- Last link of a small candy-making robot arm: it turns on the wrist and carries the motor that spins the paper stick. 200 a year.
- Datum: wrist axis; x towards the stick, y across, z forward from the rear face.
- Wrist drive: 8 mm shaft reaching z 13.5, with a 2 x 2 x 12 key; 6 N·m peak. An M3 screw with a 12 mm washer holds the link on it.
- A 25 mm cap covers that screw from the front, on two M2.5 screws 18 apart.
- Swing ±100°. A 4 mm pin at radius 14, on the -x side at mid-swing, stands 2.5 into the link and must stop it no more than 3° beyond.
- An M5 home sensor in the forearm, at x -30, y 9 at mid-swing, ends 0.5 behind the rear face. It must see the link near the +100° stop and nowhere else.
- Stick motor: in a 42 mm round sleeve, x 27 to 68, on the x axis at z 15. The sleeve's inner end is bevelled 3 mm.
- A bridge, 58 x 30, closes the end at x 68 with two M3 screws at y ±25.25.
- 10 N sideways acts at x 130. Sugar mist; wiped daily.

The motor sets the size here, not the load: 10 N at 130 mm is only 1.3 N·m. I mill a fork from 30 mm 6061 plate, in three set-ups, the last for the threads in its end, and powder-coat it.

The window is 43 mm wide, 0.5 mm clear of the sleeve on each side, and open at the end so that the motor drops in. The cheeks are 7.5 mm thick, which leaves 2.25 mm beside each M3 thread for the bridge.

At the wrist the frame is bored 8 mm and broached for the key. At 6 N·m the key presses with 6,000 / 4 = 1,500 N on 12 × 0.9 mm, or 139 MPa, about half the alloy's yield. A 13 mm counterbore leaves 14 mm of hub, so the washer clamps the link just past the shaft's end.

The stop is a curved groove in the rear face, 3 mm deep and 4.6 mm wide, spanning 202°. It needs no extra part. The corners at the wrist are rounded to 17 mm. Left square they would reach 34.7 mm from the axis and set off the home sensor, at 31.3 mm, near +44° and -77°; rounded they reach 29.2 mm. That still laps the rim of the sensor's 5 mm face, which starts at 28.8 mm, so the first arm must show that the sensor stays off there.

The part in build123d (millimetres):

```python
"""Wrist frame."""

from math import cos, radians, sin, tan
from build123d import *

PITCH = {2.5: 0.45, 3: 0.5, 4: 0.7, 5: 0.8, 6: 1, 8: 1.25, 12: 1.75}
WRIST_ANGLE = 90
WRIST_SWING = (-100, 100)
OVERTRAVEL = 1
LINK_T = 14
LINK_R = 19
WRIST_T = 30
WRIST_W = 58
WRIST_R = 17
WRIST_WINDOW = (27, 68)
WRIST_WINDOW_W = 43
BRIDGE_SCREW_Y = (WRIST_W + WRIST_WINDOW_W) / 4
STOP_PIN = (4, 12)
SMALL = dict(motor=42, case=36, length=36, pilot=22, screw=3, circle=28, shaft=8, key=2, end=3, washer=12, stop=14, cap=25, cap_screws=9, seat=LINK_T, floor=4)
CAP_SCREW_ANGLE = 135


def side(x):
    """Upright plane that faces right; its sketches are in y and z."""
    return Plane.YZ.offset(x)


def level(z):
    return Plane.XY.offset(z)


def turned_over(plane):
    """The same plane facing the other way, with its first axis kept."""
    return Plane(plane.origin, plane.x_dir, -plane.z_dir)


def polar(r, angles, at=(0, 0)):
    return [(at[0] + r * cos(radians(a)), at[1] + r * sin(radians(a))) for a in angles]


def circle_of(r, count, start=0):
    return polar(r, [start + 360 * k / count for k in range(count)])


def outline(*points):
    """Closed sketch through (u, v) or (u, v, corner radius)."""
    with BuildSketch() as sketch:
        Polygon(*[p[:2] for p in points], align=None)
        for u, v, r in [p for p in points if len(p) == 3 and p[2]]:
            fillet(sketch.vertices().sort_by_distance((u, v, 0))[0], r)
    return sketch.sketch


def boxes(points, w, h, r=0):
    with BuildSketch() as sketch:
        with Locations(*points):
            RectangleRounded(w, h, r) if r else Rectangle(w, h)
    return sketch.sketch


def rect(u0, u1, v0, v1, r=0):
    return boxes([((u0 + u1) / 2, (v0 + v1) / 2)], abs(u1 - u0), abs(v1 - v0), r)


def discs(points, d):
    with BuildSketch() as sketch:
        with Locations(*points):
            Circle(d / 2)
    return sketch.sketch


def pad(plane, sketch, depth):
    extrude(plane * sketch, amount=depth, dir=plane.z_dir)


def cut(plane, sketch, depth):
    """Pocket sunk from the plane, against its normal."""
    extrude(plane * sketch, amount=depth, dir=-plane.z_dir, mode=Mode.SUBTRACT)


def holes(plane, points, d, depth):
    cut(plane, discs(points, d), depth)


def drilled(plane, points, d, depth):
    """Blind holes that end in the drill's point."""
    holes(plane, points, d, depth)
    with Locations(*[plane.offset(-depth).location * Pos(*p) for p in points]):
        Cone(0, d / 2, d / 2 / tan(radians(59)), align=(Align.CENTER, Align.CENTER, Align.MAX), mode=Mode.SUBTRACT)


def tapped(plane, points, size, depth):
    """Blind threads, drilled two pitches deeper."""
    holes(plane, points, size, depth)
    drilled(plane, points, size - PITCH[size], depth + 2 * PITCH[size])


def lead_in(plane, points, d, size=0.4):
    with Locations(*[plane.location * Pos(*p) for p in points]):
        Cone(d / 2, d / 2 + size, size, align=(Align.CENTER, Align.CENTER, Align.MAX), mode=Mode.SUBTRACT)


REAR = turned_over(Plane.XY)  # its sketches are in x and -y


def hub(size, swing, thickness):
    """Keyed bore and stop groove at the root of a link."""
    bore, key, top = size["shaft"], size["key"], level(thickness)
    holes(top, [(0, 0)], bore, thickness)
    cut(top, rect(0, bore / 2 + key / 2, -key / 2, key / 2), thickness)  # DIN 6885 keyway
    lead_in(REAR, [(0, 0)], bore, 0.3)
    with BuildSketch(REAR) as groove:
        with BuildLine(mode=Mode.PRIVATE) as path:
            CenterArc((0, 0), size["stop"], swing[0] - OVERTRAVEL - 180, swing[1] - swing[0] + 2 * OVERTRAVEL)
        SlotArc(path.edge(), STOP_PIN[0] + 0.6)
    extrude(groove.sketch, amount=-3, mode=Mode.SUBTRACT)


def cap_screws(size, angle):
    """The two screws of a cap, in a link that stands at that angle."""
    return circle_of(size["cap_screws"], 2, CAP_SCREW_ANGLE - angle)


(sill, top), w, inner = WRIST_WINDOW, WRIST_W / 2, WRIST_WINDOW_W / 2
with BuildPart() as frame:
    pad(Plane.XY, outline((-LINK_R, -w, WRIST_R), (top, -w), (top, -inner), (sill, -inner, 4), (sill, inner, 4), (top, inner), (top, w), (-LINK_R, w, WRIST_R)), WRIST_T)
    hub(SMALL, WRIST_SWING, WRIST_T)
    holes(level(WRIST_T), [(0, 0)], SMALL["washer"] + 1, WRIST_T - LINK_T)
    tapped(level(WRIST_T), cap_screws(SMALL, WRIST_ANGLE), 2.5, 7)
    tapped(side(top), [(y, WRIST_T / 2) for y in (-BRIDGE_SCREW_Y, BRIDGE_SCREW_Y)], 3, 8)

result = frame.part
```
